The fixed half of a drone motor stands on a plate with a 31.9 × 1.5 mm pilot and four M4 screws on a 40 mm circle at 45°. Measured in mm up from that foot, it carries two bearings with C4 play, 32 across and 9 wide, from 4 and from 24.5, and a wound core from 10.5 to 29 with a 66 bore and a flat 32 from the axis at 45°; a 110 rotor turns 0.5 outside the core with its lower edge at 10.5, and brings 245 N of lift, 25 N m of tilt and 9.5 N m of torque. Connecting wires circle below the coils at radius 34 to 42, down to height 4, and leave through the floor on one side in a holder 18.8 wide, 41.5 to 48.5 from the axis, while cooling air enters from below, rain or not; we build 1,500 a year.

With an air gap of 0.5, core and bearings must share one axis. The base is therefore turned from 6061-T6 bar, with both bearing seats and the core's seat cut in one chucking, then milled.

The seats are 31.98, a light press. Between them a shoulder of 28.5 bore takes the lift from the lower bearing. The lower seat runs on to the foot, where its open end fits the plate's pilot.

The core sits on a ledge at 10.5 and is bonded; the shear from 9.5 N m is only 9.5 / (2π × 0.033² × 0.0185) = 75 kPa, and a flat keys it. Four pockets between column and core seat save weight and leave ribs for the M4 threads.

Outside the core's seat, 17 windows between spokes 3 wide let air in under the coils. An outlet 19 wide takes the holder, and the lowered floor beside the core's seat gives the wires their trough.

CAD program (build123d, mm):

```python
"""Motor base."""

from math import cos, radians, sin
from build123d import *

PITCH = {2.5: 0.45, 3: 0.5, 4: 0.7}
LEAD_IN = 0.5
MOTOR_R = 55
FOOT_R, FOOT_H, FOOT_EDGE, FOOT_ROOT = 36.5, 1.5, 0.6, 0.9
DISH_R, DISH_H = 53.7, 3.7
RIM_LOW, RIM_TOP, RIM_IN = 5, 9.5, 53
VENT_IN, VENT_OUT, VENT_CORNER = 41, 51.5, 2
SPOKE_W, SPOKE_FIRST, SPOKE_STEP, SPOKES_A_SIDE = 3, 14, 19, 9
FLOOR_LOW, FLOOR_HIGH, FLOOR_STEP_R = 3.8, 5.5, 42.2
COLUMN_R, POCKET_IN, POCKET_OUT, POCKET_FLOOR, RIB_HALF_ANGLE = 18.6, 19, 30, 3, 21
OUTLET_FROM, OUTLET_TO, OUTLET_W = 35, 50.5, 19  # the window on the +X side, which takes the wires' holder
MOTOR_BOLT_R, MOTOR_THREAD = 20, 11.5  # motor foot: 4 x M4 on a 40 circle
DIAGONALS = (45, 135, 225, 315)
BEARING_OD = 32
BEARING_W = 9
LOWER_BEARING, UPPER_BEARING, SHOULDER_BORE = 4, 24.5, 28.5
SEAT_D = BEARING_OD - 0.02  # to 0.028 tight, which the C4 play takes up; retaining compound holds the rings when warm aluminium outgrows that
COLUMN_TOP = UPPER_BEARING + BEARING_W
CORE_BORE_R = 33
KEY_FLAT_R = 32
SHEET_T, SHEETS, STACK_LOW, BOND = 0.25, 74, 10.5, 0.04
STACK_H = SHEETS * SHEET_T
STACK_TOP = STACK_LOW + STACK_H
LEDGE_R = 33.8
DOWN = (Align.CENTER, Align.CENTER, Align.MAX)


def polar(r, angle):
    return r * cos(radians(angle)), r * sin(radians(angle))


MOTOR_BOLTS = [polar(MOTOR_BOLT_R, a) for a in DIAGONALS]


def turned(*points):
    """Half section (radius, height) to revolve about Z."""
    with BuildSketch(Plane.XZ) as section:
        with BuildLine():
            Polyline(*points, close=True)
        make_face()
    return section.sketch


def bay(x0, x1, width, corner):
    """Rounded rectangle from x0 to x1, centred on the X axis."""
    with BuildSketch() as outline:
        with Locations(((x0 + x1) / 2, 0)):
            RectangleRounded(x1 - x0, width, corner)
    return outline.sketch


def blind_thread(size, depth):
    """Room of a blind tapped hole, down from its mouth, with the tap drill's run-out."""
    with BuildPart() as hole:
        Cylinder(size / 2, depth, align=DOWN)
        Cylinder((size - PITCH[size]) / 2, depth + 3 * PITCH[size], align=DOWN)
    return hole.part


def vent(inner, outer, first, last, spoke, corner):
    """Opening between two radii and two straight spokes."""
    with BuildSketch() as opening:
        Circle(outer)
        Circle(inner, mode=Mode.SUBTRACT)
        Polygon((0, 0), polar(2 * outer, first), polar(2 * outer, last), align=None, mode=Mode.INTERSECT)
        for angle in (first, last):
            Rectangle(4 * outer, spoke, rotation=angle, mode=Mode.SUBTRACT)
        fillet(opening.vertices(), corner)
    return opening.sketch


def base_vents():
    spokes = [SPOKE_FIRST + k * SPOKE_STEP + half for half in (0, 180) for k in range(SPOKES_A_SIDE)]
    return [vent(VENT_IN, VENT_OUT, a, b, SPOKE_W, VENT_CORNER) for a, b in zip(spokes, spokes[1:])]


def base_outlet():
    return bay(OUTLET_FROM, OUTLET_TO, OUTLET_W, VENT_CORNER)


def base_pockets():
    with BuildSketch() as pockets:
        for angle in DIAGONALS:
            with BuildLine(mode=Mode.PRIVATE) as path:
                CenterArc((0, 0), (POCKET_IN + POCKET_OUT) / 2, angle + RIB_HALF_ANGLE, 90 - 2 * RIB_HALF_ANGLE)
            SlotArc(path.edge(), POCKET_OUT - POCKET_IN)
    return pockets.sketch


seat, bore, shoulder, c = CORE_BORE_R - BOND, SEAT_D / 2, SHOULDER_BORE / 2, LEAD_IN
with BuildPart() as base:
    revolve(turned(
        (bore + c, 0), (FOOT_R - FOOT_EDGE, 0), (FOOT_R, FOOT_EDGE), (FOOT_R, FOOT_H), (DISH_R, DISH_H), (MOTOR_R, RIM_LOW),
        (MOTOR_R, RIM_TOP), (RIM_IN, RIM_TOP), (RIM_IN, FLOOR_HIGH), (FLOOR_STEP_R, FLOOR_HIGH), (FLOOR_STEP_R, FLOOR_LOW),
        (LEDGE_R, FLOOR_LOW), (LEDGE_R, STACK_LOW), (seat, STACK_LOW), (seat, STACK_TOP - c), (seat - c, STACK_TOP),
        (COLUMN_R, STACK_TOP), (COLUMN_R, COLUMN_TOP), (bore + c, COLUMN_TOP), (bore, COLUMN_TOP - c), (bore, UPPER_BEARING),
        (shoulder, UPPER_BEARING), (shoulder, LOWER_BEARING + BEARING_W), (bore, LOWER_BEARING + BEARING_W), (bore, c)), Axis.Z)
    fillet(base.edges().filter_by(GeomType.CIRCLE).filter_by_position(Axis.Z, FOOT_H - 0.1, FOOT_H + 0.1), FOOT_ROOT)
    for opening in (*base_vents(), base_outlet()):
        extrude(opening, RIM_TOP, dir=(0, 0, 1), mode=Mode.SUBTRACT)
    extrude(Plane.XY.offset(POCKET_FLOOR) * base_pockets(), COLUMN_TOP, dir=(0, 0, 1), mode=Mode.SUBTRACT)
    with Locations(Pos(0, 0, STACK_LOW)), PolarLocations(KEY_FLAT_R - BOND, 1, DIAGONALS[0]):  # flat that keys the core
        Box(5, 2 * CORE_BORE_R, COLUMN_TOP, align=(Align.MIN, Align.CENTER, Align.MIN), mode=Mode.SUBTRACT)
    with Locations(*[Location((x, y, 0), (180, 0, 0)) for x, y in MOTOR_BOLTS]):
        add(blind_thread(4, MOTOR_THREAD), mode=Mode.SUBTRACT)

result = base.part
```
